Please design the hinge pin for the air cylinder that swings a press head. The same pin goes in at both ends of the cylinder.

Each joint is a fork, 24 mm wide overall with a 12.4 mm gap, round a 12 mm thick eye. All bores are 12 mm. Take the fork's outer face, where the pin goes in, as datum.

The cylinder pulls with 1,057 N at every stroke and pushes back with about 310 N. One joint rocks 5°, the other about 22°, a million times. A fitter must be able to take the pin out from the front with hand tools, and it may not creep out by itself. We need 160 a year.

The bores settle the diameter: 12 mm, turned to 11.95 mm so that it slides in by hand and lets the joint rock.

Load is modest. With the pull spread over the eye and carried by two 5.8 mm ears, bending reaches 19 MPa, and the ears see 7.6 MPa of bearing pressure. C45, blackened, carries that easily, but the joints rock dry, so their wear over a million strokes must be tested.

An 18 mm head, 3 mm thick, stops the pin on one side. On the other, an E-clip snaps into a groove 9 mm in diameter and 1.15 mm wide. The groove starts 24.5 mm from the head, which leaves 0.5 mm of end play over the 24 mm fork. Beyond it, 2.35 mm of pin, chamfer included, backs up the clip. The whole pin is 31 mm long, turned from 20 mm bar in one chucking, with 0.5 mm chamfers to lead it in.

CAD program (OpenSCAD, mm):

```openscad
// Pin. z runs from the outer end of its head; the fork's outer face, the datum, lies at z = 3.

$fn = 96;

PIN_D = 12;

RUN = 0.05;
LEAD_IN = 0.5;

PIN_HEAD = [18, 3];  // diameter, end z
PIN_SHANK = [PIN_D - RUN, 31];
PIN_GROOVE = [9, 1.15, 27.5];  // groove for DIN 6799 9: diameter, width, start

// Half the section of the pin, with a chamfer on each outer corner.
module pin_outline() {
    head_r = PIN_HEAD[0] / 2;
    head_end = PIN_HEAD[1];
    shank_r = PIN_SHANK[0] / 2;
    shank_end = PIN_SHANK[1];

    polygon([
        [0, 0],
        [head_r - LEAD_IN, 0],
        [head_r, LEAD_IN],
        [head_r, head_end - LEAD_IN],
        [head_r - LEAD_IN, head_end],
        [shank_r, head_end],
        [shank_r, shank_end - LEAD_IN],
        [shank_r - LEAD_IN, shank_end],
        [0, shank_end]
    ]);
}

module pin() {
    d = PIN_GROOVE[0];
    width = PIN_GROOVE[1];
    start = PIN_GROOVE[2];

    rotate_extrude()
        difference() {
            pin_outline();
            translate([d / 2, start])
                square([(PIN_D - d) / 2, width]);
        }
}

pin();
```
